Eight M10 screws hold a live chuck flange to an earthed spindle. Screws and flange must stay insulated from each other, so a 2 mm disc of phenolic laminate lies on the floor of the flange's recess. This part goes between the screw heads and that disc.

- Screws on a 124 mm circle, tightened to 13 kN each; heads 16 mm across and 10 high.
- Laminate disc: 163 mm outside, 96 inside, with 14 mm holes round the screws. Keep its pressure below 15 MPa.
- Recess: 164 mm across. The live chuck lies 21.5 mm above its floor.
- The part touches the screws and so is earthed; keep 3 mm of air from it and from the heads to live metal.
- The disc's 96 mm bore must stay open.
- 40 a year.

A screw head alone would rest on a 1 mm rim round each 14 mm hole, 47 mm² in all. At 13 kN that is 277 MPa, which would crush the laminate. One steel ring under all eight heads spreads the load.

It is 156 mm outside, which leaves 4 mm of air to the recess wall while it is centred, and 100 mm inside, which keeps the bore open. Its 11 mm holes let it sit 0.5 mm off centre on the screws, and then 3.5 mm of air is left. A ring of 158 mm would leave only 2.5 mm there, 0.5 too little.

Less the disc's holes it bears on 10,000 mm², so 8 x 13 kN makes 10.4 MPa on average. The screws are 47 mm apart, though, and the plate is too thin to spread their load evenly. At 45° through 6.35 mm, each head's load reaches a circle 28.7 mm across, at most 490 mm² without the disc's hole. That makes 26 MPa or more, at least 11 over the phenolic's limit. The height leaves no room for a thicker ring, so the disc's designer is asked to cut it from 2 mm glass-epoxy laminate instead, to the same outline, which takes over 300 MPa flatwise and creeps far less. The pressure near the heads still exceeds the brief's 15 MPa, which was set for phenolic, so the lead engineer has to agree a limit for the glass-epoxy disc.

The thickness follows from the height. Of the 21.5 mm, the disc takes 2, the heads 10 and the air gap 3, which leaves 6.5. Plate of 6.35 mm fits. The eight holes are 11 mm, a normal clearance for M10. A flat ring with plain holes is a laser part; S235 is strong enough, and blackening keeps rust off.

The model, in FreeCAD:

```python
"""Clamp ring. Spreads the flange screws' 13 kN each, at 25 N m, so that the laminate bears about 10 MPa on average, and more near the heads."""

import math
import FreeCAD as App
import Part
from FreeCAD import Vector

T6 = 6.35
CLEAR = {4: 4.5, 5: 5.5, 6: 6.6, 8: 9, 10: 11, 16: 17.5}
HEAD_PCD = 124
HEAD_SCREWS = 8
MOUTH_D = 100
CLAMP_RING_D = 156  # leaves 3.5 of air to the live recess wall with the ring 0.5 off centre


def polar(r, angle):
    return r * math.cos(math.radians(angle)), r * math.sin(math.radians(angle))


def bolt_circle(d, count, start=0, centre=(0, 0)):
    return [tuple(c + p for c, p in zip(centre, polar(d / 2, start + 360 * k / count))) for k in range(count)]


FLANGE_SCREWS = bolt_circle(HEAD_PCD, HEAD_SCREWS)

ring = Part.makeCylinder(CLAMP_RING_D / 2, T6)
mouth = Part.makeCylinder(MOUTH_D / 2, T6)
holes = [Part.makeCylinder(CLEAR[10] / 2, T6, Vector(x, y, 0)) for x, y in FLANGE_SCREWS]
ring = ring.cut([mouth] + holes)

result = ring
Part.show(result)
```
